- Carries two motor controllers side by side across the back of a robot's thigh. Two trays a year.
- Datum: midway between the thigh's two plates; x down the thigh, y across, z rearward.
- Plates: inner faces at y = ±30. From x = -41 down the thigh their rear edges lie at z = -0.5; higher up they reach further back.
- Each plate has 3.4 mm holes at x = -35.5 and 24.5, z = -6.5.
- Screw heads, 5.5 mm wide and 2.4 mm high, stand inward from both plates at x = -50, z = -0.5.
- A 32 mm motor lies between the plates, its axis at z = -22.5.
- Boards: 75 x 41 x 1.6 mm, long side down the thigh, each with two screw holes at mid-length, 33 mm apart. Plugs enter at both ends over the middle 30.5 mm.
- Loads: the boards' weight, tugs from leads, and the shake of walking.

Two 41 mm boards are wider than the 60 mm between the plates, so the tray lies behind the plates' rear edges and hangs on four lugs that reach forward between them. The lugs are 10 mm thick and stay almost 7 mm from the motor. Each has a 2.3 mm hole for a 2.9 mm tapping screw through the plate.

The two pockets are one print, about 81 mm long and 93 mm wide, with a shared middle wall. The outer walls are 2 mm and the floor 1.5 mm. Each pocket leaves 0.5 mm round its board, which stands 7.5 mm up on bosses joined to the walls. The end walls are cut down over 31 mm, so the plugs go straight in.

A bar at the upper end fits between the plates, with hollows for the screw heads.

The shape has pockets on one side and lugs on the other. I print it solid in PETG and accept support under the floor.

CAD program (build123d, mm):

```python
"""Twin tray. Both ankle boards, across the back of the thigh: x down the thigh, y across it, z rearward."""

import math
from typing import NamedTuple
from build123d import *

PLATE = 2.5
LEAD_IN = 0.3
PITCH = {2: 0.4, 2.5: 0.45, 3: 0.5, 4: 0.7, 5: 0.8, 16: 1}  # M16 is a fine thread
PILOT = {2.2: 1.75, 2.9: 2.3}  # for tapping screws in prints
LINK_IN = 30
THIGH_TRAY = (2, -131)
TWIN_TRAY = (22.5, -217.5)
TWIN_LUGS = [(16, -182), (16, -242)]
TRAY, TRAY_H, TRAY_WALL, TRAY_FLOOR, TRAY_SCREWS = (80, 46), 12, 2, 1.5, (73, 40)
BOARD_Z = 7.5
BOARD_HOLES = [(0, -16.5), (0, 16.5)]
Y = Vector(0, 1, 0)
Z = Vector(0, 0, 1)
UP = (Align.CENTER, Align.CENTER, Align.MIN)
SUB = Mode.SUBTRACT
BOTH = (-1, 1)


def frame(at=(0, 0, 0), z=Z, x=None):
    return Location(Plane(at, x_dir=x, z_dir=z))


def polar(r, degrees):
    return (r * math.cos(math.radians(degrees)), r * math.sin(math.radians(degrees)))


def corners(w, h):
    return [(i * w / 2, j * h / 2) for i in BOTH for j in BOTH]


def level(points, z):
    return [(x, y, z) for x, y in points]


def outline(points):
    """A polygon; a third number rounds that corner."""
    with BuildSketch() as shape:
        Polygon(*(p[:2] for p in points), align=None)
        for x, y, r in (p for p in points if len(p) > 2):
            fillet(shape.vertices().sort_by_distance((x, y, 0))[0], r)
    return shape.sketch


def discs(points, d):
    with BuildSketch() as shape, Locations(*points):
        Circle(d / 2)
    return shape.sketch


def link(a, da, b, db):
    """Two discs and the band between them."""
    way = math.degrees(math.atan2(b[1] - a[1], b[0] - a[0]))
    off = math.degrees(math.acos((da - db) / 2 / math.dist(a, b)))
    rim = lambda p, d, side: tuple(u + v for u, v in zip(p, polar(d / 2, way + side * off)))
    with BuildSketch() as shape:
        Polygon(rim(a, da, -1), rim(b, db, -1), rim(b, db, 1), rim(a, da, 1), align=None)
        add([discs([a], da), discs([b], db)])
    return shape.sketch


def pad(sketch, start, end, plane=Plane.XY, mode=Mode.ADD):
    """Extrudes a sketch between two heights over a plane."""
    extrude(plane.offset(start) * sketch, end - start, dir=plane.z_dir, mode=mode)


def block(x, y, z, mode=Mode.ADD):
    with Locations((min(x), min(y), min(z))):
        Box(*(abs(b - a) for a, b in (x, y, z)), align=Align.MIN, mode=mode)


class Holes(NamedTuple):
    """kind: cut (with the outline, or printed), drill, tap, ream, match (reamed with its mates), seat (bored, with a shoulder) or flat (a counterbore)."""

    kind: str
    d: float
    at: list
    depth: float
    along: Vector = -Z
    blind: bool = False

    @property
    def core(self):
        return round(self.d - PITCH[self.d], 2) if self.kind == "tap" else round(self.d - 0.2, 1) if self.kind in ("ream", "match") else self.d

    @property
    def drilled(self):
        return self.depth + self.blind * (3 * PITCH[self.d] if self.kind == "tap" else 1 if self.kind in ("ream", "match") else 0)


def drill(*table):
    for h in table:
        with Locations(*(frame(p, h.along) for p in h.at)):
            Cylinder(h.d / 2, h.depth, align=UP, mode=SUB)
            if h.kind in ("ream", "seat") and h.d > 4:
                Cone(h.d / 2 + LEAD_IN, h.d / 2, LEAD_IN, align=UP, mode=SUB)
            if h.blind:
                Cylinder(h.core / 2, h.drilled, align=UP, mode=SUB)
                with Locations((0, 0, h.drilled)):
                    Cone(h.core / 2, 0, 0.3 * h.core, align=UP, mode=SUB)


def through(d, points, t=PLATE, kind="cut"):
    return Holes(kind, d, level(points, t), t)


THIGH_TRAY_SCREWS = [(THIGH_TRAY[0] + y, THIGH_TRAY[1] + z) for z, y in corners(*TRAY_SCREWS)]


def oblong(x, y):
    return outline([(x[0], y[0]), (x[1], y[0]), (x[1], y[1]), (x[0], y[1])])


def tray(screws=True):
    (w, h), bosses = TRAY, corners(*TRAY_SCREWS)
    with BuildPart() as part:
        Box(w, h, TRAY_H, align=UP)
        extrude(discs(bosses + [(0, s * TRAY_SCREWS[1] / 2) for s in BOTH], 7.8), TRAY_H)
        block((TRAY_WALL - w / 2, w / 2 - TRAY_WALL), (TRAY_WALL - h / 2, h / 2 - TRAY_WALL), (TRAY_FLOOR, TRAY_H), SUB)
        extrude(discs(bosses, 7), BOARD_Z)
        for x, y in BOARD_HOLES:
            extrude(link((x, y), 6, (x, math.copysign(h / 2 - 2.5, y)), 6), BOARD_Z)
        block((-w, w), (-15.5, 15.5), (BOARD_Z + 1, TRAY_H), SUB)  # the plugs' mouths
        drill(Holes("cut", PILOT[2.2], level(BOARD_HOLES, BOARD_Z), BOARD_Z - 1))
        if screws:
            drill(through(PILOT[2.9], bosses, BOARD_Z))
    return part.part


TWIN_X, TWIN_LUG_W = TRAY[1] / 2 - 0.4, 10

inner = LINK_IN - TWIN_LUG_W
with BuildPart() as part:
    with Locations((0, -TWIN_X), (0, TWIN_X)):
        add(tray(screws=False))
    block((-TRAY[0] / 2 - 12, -TRAY[0] / 2 + 1), (-LINK_IN, LINK_IN), (0, 6))
    drill(*(Holes("cut", 7, [(TWIN_TRAY[1] - z, s * LINK_IN, y - TWIN_TRAY[0]) for y, z in THIGH_TRAY_SCREWS], 3, -s * Y) for s in BOTH))  # clears the screw heads on the plates' inner faces
    for y, z in TWIN_LUGS:
        at = (TWIN_TRAY[1] - z, y - TWIN_TRAY[0])
        with BuildSketch(mode=Mode.PRIVATE) as lug:
            add([discs([at], 10), oblong((at[0] - 5, at[0] + 5), (at[1], 1))])
        for s in BOTH:
            pad(lug.sketch, *sorted((s * inner, s * LINK_IN)), Plane.XZ)
            drill(Holes("cut", PILOT[2.9], [(at[0], -s * LINK_IN, at[1])], TWIN_LUG_W, s * Y))

result = part.part
```
